An ice crusher has three turning blades on one shaft. Between them stand two fixed blades, against which the ice breaks. I need the fixed one: 200,000 a year.

Datum: the shaft's axis, with x toward the front and y up. The turning blades are 3 mm thick at 15 mm pitch, 37.5 mm in radius, and sweep forward under the shaft. Midway between them, spacers that turn with the shaft leave a groove 14 mm in diameter and 3.4 mm wide between 18 mm shoulders. The only fixed support is a plastic boss at (32, −32), parallel to the shaft, 9 mm thick at its root and drafted to 8.8 mm and 8.6 mm at the two fixed blades; the housing that carries it slides on last, along the shaft.

The housing's walls are at x = 40.5 and y = −54.5, and a slanting wall cuts off the corner between them, from (40.5, −22) to (23, −54.5). Ice leaves through the floor, so keep the space behind the shaft open.

The motor stalls at 6 N·m. −18 °C, wet, food contact.

At stall, ice caught 16 mm from the shaft presses with 6 / 0.016 = 375 N. I stamp the blade from 3 mm stainless 304, which stands the wet and food contact and runs in the 3.4 mm groove with 0.4 mm play. That leaves 4.5 mm to the turning blades on each side.

A 14.4 mm hole rides on the spacers, so the shaft itself centres the blade. A fork over the boss keeps it from turning. The boss is 45 mm from the axis and takes 6 / 0.045 = 133 N, or 133 / (8.6 × 3) = 5 MPa on the plastic. The fork is open outward, so the boss may stand farther from the shaft than drawn. It may also stand up to 1.3 mm nearer, because I cut the slot 1 mm deeper toward the shaft than the boss needs. A closed end centred on the boss would leave only 0.1 mm to spare, and the hub's hole gives another 0.2 mm. Beyond that the blade would be pressed against the turning spacers. With the deeper slot the distance needn't be exact either way.

The working edge faces the rear, toward the oncoming blades. Three teeth, 4 mm high at 8 mm pitch, put the force on points and crack the cube. All the metal below the hub lies in front of that edge, so ice can drop behind it.

The part in CadQuery (millimetres):

```python
"""Fixed blade."""

import math

import cadquery as cq

BLADE_T = 3
CRUSHER_BOSSES = [(32, -32), (38, 39.5), (-59.5, 39.5)]

CRUSHER_BOSS_D = 9
SPACER_D = (18, 14)

x, y = CRUSHER_BOSSES[0]
fork = (
    cq.Workplane("XY")
    .transformed(rotate=(0, 0, -45))
    .center(math.hypot(x, y) + 4, 0)  # 1 mm deeper than the boss needs
    .slot2D(CRUSHER_BOSS_D + 10, CRUSHER_BOSS_D)
    .extrude(BLADE_T)
)
bore = cq.Workplane("XY").circle(SPACER_D[1] / 2 + 0.2).extrude(BLADE_T)

teeth = [(u, v - y) for y in (16, 24, 32) for u, v in ((10, 3), (6, 0), (10, -3))]
blade = (
    cq.Workplane("XY")
    .polyline([(-5, 12.5), (-12.5, 5), (-12.5, -5), (-5, -13), *teeth, (10, -41), (26, -45), (38.5, -23.5), (38.5, -16), (6, 12.5)])
    .close()
    .extrude(BLADE_T)
)

result = blade.cut(bore).cut(fork)
```
